Design the push rod of an electric cylinder, made 1,000 times a year. It pushes and pulls 350 N and works in carton dust.

All lengths run forward from its rear end face, which seats in the piston. There the piston offers a 14.5 mm bore from 0 to 3 mm, an M16x1 thread from 5 to 15 mm and a 16 mm bore from 17 to 21 mm. Outside, the rod runs in a bush of 16.04 mm and a wiper.

A ball screw reaches up to 124 mm into the rod. Its tip carries a sliding ring of 11.9 mm, which works between 13 and 123 mm.

At the front the rod takes a screwed end piece with an M13x1 stud 16 mm long. With the rod fully back, the wiper's lip lies at 170 mm, and the joint to the end piece must stay outside it.

The screw has to pass inside and the wiper outside, so the rod is a smooth tube. I take thick 304 stainless tube, which resists rust where grease gets wiped away. It is drilled, reamed and threaded from both ends, then ground centreless and polished.

The outside is 15.98 mm. The 12 mm bore gives the tip ring 0.1 mm of play and is also the core size for M13x1, so the front thread is cut straight into it, 18 mm deep. That leaves 1.5 mm of wall there.

At the rear, a 14.48 mm pilot and the ground outside fit the piston's two bores, with M16x1 between them. The pilot is the thinnest loaded section and carries a push: about 52 mm², or 350 / 52 = 7 N/mm².

The length of 171.5 mm keeps the front joint 1.5 mm outside the wiper with the rod fully back.

The model, in FreeCAD:

```python
"""Rod."""

import FreeCAD as App
import Part
from FreeCAD import Vector

SLIP = 0.02  # comes off a ground or finely turned seat
EDGE, LEAD_IN = 0.3, 0.7  # broken rims; a thread's chamfer, in pitches
ROD_D = 16
ROD_L = 171.5
ROD_BORE = 12
STUD_THREAD = 13
STUD_TAP_L = 18
ROD_IN = 21
ROD_PILOT_D = 14.5
ROD_PILOT_L = 5.5
ROD_REGISTER_L = 4
ROD_THREAD_TO = ROD_IN - ROD_REGISTER_L


def boss(d, z0, z1):
    return Part.makeCylinder(d / 2, z1 - z0, Vector(0, 0, z0))


pilot = boss(ROD_PILOT_D - SLIP, 0, ROD_PILOT_L)
lead_in = Part.makeCone((ROD_PILOT_D - SLIP) / 2, ROD_D / 2, LEAD_IN, Vector(0, 0, ROD_PILOT_L))
thread = boss(ROD_D, ROD_PILOT_L + LEAD_IN, ROD_THREAD_TO)
shank = boss(ROD_D - SLIP, ROD_THREAD_TO, ROD_L)

rod = pilot.multiFuse([lead_in, thread, shank]).removeSplitter()
rod = rod.cut(boss(ROD_BORE, 0, ROD_L))
rim = [e for e in rod.Edges
       if abs(e.CenterOfMass.z) < 1e-4 and abs(e.Curve.Radius - ROD_BORE / 2) < 1e-4]
rod = rod.makeChamfer(EDGE, rim)
rod = rod.cut(boss(STUD_THREAD, ROD_L - STUD_TAP_L, ROD_L))

result = rod
Part.show(result)
```
